This flange joins the polar drive of a telescope mount to the block that tilts it, and closes the drum between them, passing 30 N·m of torque and 28 N·m of bending. With the end of the drum's sleeve as zero, the sleeve is 90 mm outside with a 68 mm register and four M3 screws on a 75 mm circle; the drive's adapter, 63.9 mm across, stands out 6 mm with eight M3 threads on a 54 mm circle, in two groups of four at 18° pitch centred on the block's sides, and has a pocket 10 mm across and 5.2 mm deep for the head of each screw that enters the block; and the block's face, 40 mm wide, lies at 10 mm with a 6 mm dowel at its centre and M5 threads at ±19 by ±12 mm. A fixed oil seal lies 2.5 mm inside the sleeve's end and must be cleared by 1 mm, an 8 mm screw passes the lower edge 43.3 mm from the axis at the block's face, and 300 are needed yearly.

The block hides the middle of the flange, so the two joints are screwed from opposite sides. Four M5 screws go into the block from inside. Eight M3 go into the adapter from the block's side, where the nearest head clears the block by 1.3 mm. Of class 12.9 and tightened to 2 N·m, the M3 screws hold about 107 N·m by friction.

The disc is 90 mm across and 10 thick. A 64 mm recess takes the adapter and leaves a 4 mm web, which is enough because block and adapter clamp it flat from both sides. The thick rim outside the recess has 6 mm deep M3 threads for the sleeve.

A 67.9 mm spigot centres the sleeve. It is only 1.4 mm long, so it turns 1.1 mm clear of the seal. A scallop 2.5 mm deep in the lower edge lets the screw pass.

It is turned from 6061-T6, with spigot, recess and dowel hole in one chucking to keep them concentric.

CAD program (build123d, mm):

```python
"""RA flange, on the polar drive. The sleeve's end, the brief's zero, lies at z = 37; the block's face is above it, and +x points to the lower edge."""

from math import cos, radians, sin
from build123d import *

PITCH = {2: 0.4, 3: 0.5, 4: 0.7, 5: 0.8, 6: 1, 8: 1.25, 12: 1.75}
TAP_DRILL = {2: 1.6, 3: 2.5, 4: 3.3, 5: 4.2, 6: 5, 8: 6.8, 12: 10.2}
CLEARANCE = {2: 2.4, 3: 3.4, 4: 4.5, 5: 5.5, 6: 6.6}
PLAY = 0.05
DRUM_PLAY = 0.1
EDGE, LEAD_IN = 0.5, 0.3  # chamfers
DOWEL_D = 6
BLOCK_SCREWS = (38, 24)
DRUM_D = 90
OUTPUT_Z = 37
FLANGE_T = 10
FLANGE_CIRCLE, FLANGE_STEP = 54, 18  # four M3 on each side of the block
SLEEVE_CIRCLE = 75
SPIGOT_D = 68
SPIGOT_L = 1.4
SLEEVE_THREAD = 6
ADAPTER_D = 64
ADAPTER_T = 6
SCALLOP_D, SCALLOP_DEPTH, SCALLOP_L = 10, 2.5, 6  # in the lower edge, for the 8 mm screw that passes there
FLANGE_Z = OUTPUT_Z + FLANGE_T
DOWN = (Align.CENTER, Align.CENTER, Align.MAX)


def ring_of(circle, angles):
    """Points on a bolt circle."""
    return [(circle / 2 * cos(radians(a)), circle / 2 * sin(radians(a))) for a in angles]


def grid_of(w, h, centre=(0, 0)):
    """The four corners of a rectangle."""
    return [(centre[0] + i * w / 2, centre[1] + j * h / 2) for i, j in ((1, 1), (-1, 1), (-1, -1), (1, -1))]


SLEEVE_HOLES = ring_of(SLEEVE_CIRCLE, range(45, 360, 90))
FLANGE_HOLES = ring_of(FLANGE_CIRCLE, [side + (k - 1.5) * FLANGE_STEP for side in (90, 270) for k in range(4)])
BLOCK_HOLES = grid_of(*BLOCK_SCREWS)


def on(points, z, flip=False):
    """Places at height z; flipped ones look down."""
    return [Location((x, y, z), (180 * flip, 0, 0)) for x, y in points]


def turned(*corners):
    """Half a section about z, from corners (diameter, z) or (diameter, z, chamfer)."""
    with BuildSketch(Plane.XZ) as half:
        Polygon(*[(c[0] / 2, c[1]) for c in corners], align=None)
        for d, z, size in (c for c in corners if len(c) == 3):
            chamfer(half.vertices().sort_by_distance((d / 2, z, 0))[0], size)
    return half.sketch


def tap(size, depth):
    """Blind threads at the current places, with the tap drill's run-on."""
    Cylinder(size / 2, depth, align=DOWN, mode=Mode.SUBTRACT)
    Cylinder(TAP_DRILL[size] / 2, depth + 2 * PITCH[size], align=DOWN, mode=Mode.SUBTRACT)


def sink(d, depth):
    """Flat-bottomed holes at the current places."""
    Cylinder(d / 2, depth, align=DOWN, mode=Mode.SUBTRACT)


def drum_end(recess_d, recess_z):
    """Section of a disc that closes a drum: a spigot for the sleeve and a recess in it."""
    low, spigot = OUTPUT_Z - SPIGOT_L, SPIGOT_D - DRUM_PLAY
    return turned((0, recess_z), (recess_d, recess_z), (recess_d, low, LEAD_IN), (spigot, low, LEAD_IN), (spigot, OUTPUT_Z), (DRUM_D, OUTPUT_Z, LEAD_IN), (DRUM_D, FLANGE_Z, EDGE), (0, FLANGE_Z))


with BuildPart() as flange:
    revolve(drum_end(ADAPTER_D, OUTPUT_Z + ADAPTER_T), Axis.Z)
    with Locations(*on(SLEEVE_HOLES, OUTPUT_Z, flip=True)):
        tap(3, SLEEVE_THREAD)
    with Locations(*FLANGE_HOLES):
        Hole(CLEARANCE[3] / 2, 2 * FLANGE_Z)
    with Locations(*BLOCK_HOLES):
        Hole(CLEARANCE[5] / 2, 2 * FLANGE_Z)
    Hole((DOWEL_D + PLAY) / 2, 2 * FLANGE_Z)
    with Locations(((DRUM_D + SCALLOP_D) / 2 - SCALLOP_DEPTH, 0, FLANGE_Z)):
        sink(SCALLOP_D, SCALLOP_L)

result = flange.part
```
